Drives an L timing belt from a servo motor's shaft. Distances are forward from the motor's mounting face.

- Belt: 9.525 mm pitch, 25.4 mm wide, its middle at 26.5 mm, 14 teeth. The other pulley guides it sideways.
- Shaft: 14 h6, from 4 to 30 mm, with a key 5 mm wide at 5.5 to 25.5 mm whose top is 9 mm from the axis.
- The motor's fixed pilot ends at 3 mm.
- The machine plate is 10 mm thick. Motor and pulley go in together through its 50 mm hole.
- 3.8 N m peak in both directions, 245 N radial, 5,000 rpm.
- The pulley must stay put along the shaft, and go on without hammering.
- 60,000 a year.

Teeth and keyway run straight along the axis, so powder pressing forms both in one stroke. At 60,000 a year that beats cutting 14 grooves in each piece. After sintering, the bore is reamed to 14 H7.

The outside is 41.7 mm, which suits a 14-tooth L pulley and passes the 50 mm hole. The toothed face is 29 mm wide, 1.8 mm more than the belt on each side, and starts 2 mm beyond the plate. It overhangs the shaft's end by 11 mm, but the belt's middle still lies over the shaft.

Behind it, a hub 28 mm across and 8 mm long reaches to 1 mm from the pilot. It holds two M4 set screws at 90°, one on the key and one on the shaft, since a sliding fit alone wouldn't stop the pulley from creeping. Their holes are tapped after sintering.

The key presses with 543 N on 15 × 2 mm, or 18 MPa, which sintered steel carries easily.

The part in build123d (millimetres):

```python
"""Pulley. z = 0 is the motor's mounting face, and forward is -z."""

from math import radians, tan
from build123d import *

SHAFT_D = 14
SHAFT_STEP = -4
KEY_W = 5
KEYWAY_DEPTH = 2.3
PULLEY_TEETH, PULLEY_D = 14, 41.7
PULLEY_FRONT, PULLEY_BACK = -41, -12
GROOVE_DEPTH, GROOVE_W, GROOVE_ANGLE = 2.67, 3.05, 20
GROOVE_ROOT_R, GROOVE_TIP_R = 1.1, 1.2
PULLEY_HUB_D, PULLEY_SCREW_Z = 28, -8
UP = (Align.CENTER, Align.CENTER, Align.MIN)
DOWN = (Align.CENTER, Align.CENTER, Align.MAX)
SHAFT_CHAMFER = 0.3


def pulley_teeth():
    root, rise = PULLEY_D / 2 - GROOVE_DEPTH, GROOVE_DEPTH + 0.5
    mouth = GROOVE_W / 2 + rise * tan(radians(GROOVE_ANGLE))
    with BuildSketch(Plane.XY.offset(PULLEY_FRONT), mode=Mode.PRIVATE) as teeth:
        Circle(PULLEY_D / 2)
        with PolarLocations(root, PULLEY_TEETH, 90):
            Polygon((0, -GROOVE_W / 2), (rise, -mouth), (rise, mouth), (0, GROOVE_W / 2), align=None, mode=Mode.SUBTRACT)
        fillet([v for v in teeth.vertices() if Vector(v).length < root + 0.5], GROOVE_ROOT_R)
        fillet([v for v in teeth.vertices() if Vector(v).length > PULLEY_D / 2 - 0.01 and abs(v.Y) > 0.01], GROOVE_TIP_R)
    return teeth.sketch


def keyed_bore(d):
    with BuildSketch(Plane.XY.offset(PULLEY_FRONT), mode=Mode.PRIVATE) as bore:
        Circle(d / 2)
        RectangleRounded(KEY_W + 0.03, SHAFT_D / 2 + KEYWAY_DEPTH, 0.25, align=(Align.CENTER, Align.MIN))
    return bore.sketch


with BuildPart() as pulley:
    extrude(pulley_teeth(), PULLEY_BACK - PULLEY_FRONT)
    with Locations((0, 0, PULLEY_BACK)):
        Cylinder(PULLEY_HUB_D / 2, SHAFT_STEP - PULLEY_BACK, align=UP)
    extrude(keyed_bore(SHAFT_D), SHAFT_STEP - PULLEY_FRONT, mode=Mode.SUBTRACT)  # 14 H7, keyway DIN 6885
    with Locations((0, 0, SHAFT_STEP)):
        Cone(SHAFT_D / 2 - SHAFT_CHAMFER, SHAFT_D / 2 + SHAFT_CHAMFER, 2 * SHAFT_CHAMFER, align=DOWN, mode=Mode.SUBTRACT)
    with Locations(Location((0, 0, PULLEY_SCREW_Z), (-90, 0, 0)), Location((0, 0, PULLEY_SCREW_Z), (0, 90, 0))):
        Cylinder(2, PULLEY_HUB_D, align=UP, mode=Mode.SUBTRACT)

result = pulley.part
```
